Design the spring that clamps a bare meter wire up against the underside of a copper bar, without screws.

- Datum in mm: z = 0 top of the bar, y = 0 its middle. The bar is 1 thick, 8 wide to y 11, then a tongue 2.9 wide to y 15.5.
- Wires: 0.5 to 4 mm², solid or flexible without ferrule; pull-out at least 20 N on the smallest and 60 N on the largest.
- A 3.5 × 0.5 screwdriver opens it 3 mm, from above at y 9.4 or from the end at z 4.5. Stops limit the travel.
- When shut, nothing may pass under it: the wire entry reaches down to z −4.2.
- Chamber: y 0.35 to 15.6, down to z −4.7 at its front and −7.8 further in; 8.2 wide above z −1 as far as y 11.2, 5.8 elsewhere. Its roof lies at z 12 as far as y 5.4, at 9.5 from y 7.7 to 10.3 and at 7 from there to y 12, then falls to 4.5 at y 15. Under the bar it starts only at y 11, slanting back to 9.6 at its floor.
- Two stops cross the chamber, and the spring goes round them: a post of 3.2 diameter at y 9.2, z 2.35, and a strut 6.5 × 2.4 at y 4.3, z 3.7, rising at 35° toward the front.
- The bar carries the current; the spring needn't.
- 200,000 a year.

The clamp must close on itself, so that no plastic carries its force. One strip of stainless spring steel 301, 8 × 0.6 mm, does this. Its sole lies on the bar, a tall loop rises behind, and a low back and round nose lead to a front leg with a window that hooks under the bar's tongue.

The window is 3.2 mm wide, for the 2.9 tongue, and 4.9 high. Bar and sole take 1.6 of that, leaving 3.3, or about 3 once the leg tilts open. Its sheared edge is left sharp to bite the wire. The tail below reaches z −4.4 and covers the entry.

Bends have inside radii of 2.4 mm, four thicknesses, or more. The strip is tempered after forming.

I estimate 42 N on a 4 mm² wire, holding about 68 N at a friction of 0.5; this needs a bench test. The price is a stiff spring: fully open, it works close to its yield.

The program draws the spring shut, as it sits on the bar. Formed to that shape it would close without force: the 14 N of preload would be missing. A 4 mm² wire swings the leg about 15°, on top of the 10° that preload it; without these it would get 15/25 of its 42 N, about 25 N, and hold 40 N, short of the 60 N needed. The smallest wire swings it only about 4° and would hold some 10 N, short of its 20 N. The loop must therefore be formed 10° more open than drawn, which sets the free leg about 2 mm higher.

CAD program (OpenSCAD, mm):

```openscad
// Cage spring. Sole, tall loop, back, nose and clamping leg; the tongues of bar and sole pass through the leg's eye.
//
// Shut, its tail closes the wire entry. A blade on its back, or pushed in over its nose, opens the eye 3 under the bar.
// Let go, the eye's sharp edge pulls the wire against the bar: 14 N shut, 29 N on 1.5 mm2, 42 N on 4 mm2.
// The loop lies high above the wire, so a pull on the wire draws the eye tighter.
// Drawn shut on the bar. The free loop is formed 10 degrees more open, which gives the 14 N.

$fn = 96;

ROOM_END = 15.6;
ROOM_ROOF = 12;

BAR_T = 1;
BAR_W = 8;
BAR_L = 31;
BAR_BODY_L = 22;
TONGUE_W = 2.9;
BAR_R = 0.5;

SPRING_T = 0.6;
LOOP_Y = 3.5;
LOOP_R = 2.4;
NOSE_R = 3.8;

STEM_L = 5.8;
FALL_L = 1.3;
BACK_L = 0.7;
LEG_W = 5.6;
TAIL = 3.4;
EYE_W = 3.2;
EYE_H = 4.9;

FALL = 75;
RISE = 5;

LOOP_MID = LOOP_R + SPRING_T / 2;
NOSE_MID = NOSE_R + SPRING_T / 2;
SOLE_L = BAR_L / 2 - LOOP_Y;

function turned(v, a) = [v.x * cos(a) - v.y * sin(a), v.x * sin(a) + v.y * cos(a)];

// Centres of the bends, seen from the side as [y, z]
HEEL = [LOOP_Y, LOOP_R + SPRING_T];
LOOP = HEEL + [0, STEM_L];
DIP = LOOP + turned([FALL_L, 2 * LOOP_MID], -FALL);
BACK_END = DIP + turned([BACK_L, -LOOP_MID], RISE);
NOSE = BACK_END + turned([0, -NOSE_MID], RISE);

function arc(centre, r, from, to) =
    let (n = ceil(abs(to - from) * $fn / 360))
    [for (i = [0 : n]) let (a = from + (to - from) * i / n) centre + r * [cos(a), sin(a)]];

// One skin of the strip, from sole to tail, at a distance s from its middle line
function skin(s) = concat(
    [[BAR_BODY_L / 2, SPRING_T / 2 + s]],
    arc(HEEL, LOOP_MID - s, 270, 180),
    arc(LOOP, LOOP_MID - s, 180, 90 - FALL),
    arc(DIP, LOOP_MID + s, 270 - FALL, 270 + RISE),
    arc(NOSE, NOSE_MID - s, 90 + RISE, 0),
    [[NOSE.x + NOSE_MID - s, -BAR_T - TAIL]]
);

function reversed(points) = [for (i = [len(points) - 1 : -1 : 0]) points[i]];

// Two places, left and right of the middle.
module pair(x, y) {
    for (side = [-1, 1])
        translate([side * x, y])
            children();
}

// Rounded rectangle, standing on the middle of its lower side
module rounded_rectangle(w, l, r) {
    translate([r - w / 2, r])
        offset(r = r)
            square([w - 2 * r, l - 2 * r]);
}

module strip() {
    rotate([90, 0, 90])
        linear_extrude(BAR_W, center = true)
            polygon(concat(skin(-SPRING_T / 2), reversed(skin(SPRING_T / 2))));
}

module sole() {
    linear_extrude(SPRING_T)
        difference() {
            translate([-BAR_W / 2, LOOP_Y])
                square([BAR_W, SOLE_L]);
            pair(BAR_W / 2, BAR_BODY_L / 2)
                rounded_rectangle(BAR_W - TONGUE_W, SOLE_L, BAR_R);
        }
}

union() {
    difference() {
        strip();

        // Narrow nose and leg
        linear_extrude(2 * ROOM_ROOF, center = true)
            pair(BAR_W / 2, BACK_END.x)
                rounded_rectangle(BAR_W - LEG_W, SOLE_L, BAR_R);

        // Eye
        translate([-EYE_W / 2, ROOM_END - NOSE_R, -BAR_T])
            cube([EYE_W, NOSE_R, EYE_H]);
    }
    sole();
}
```
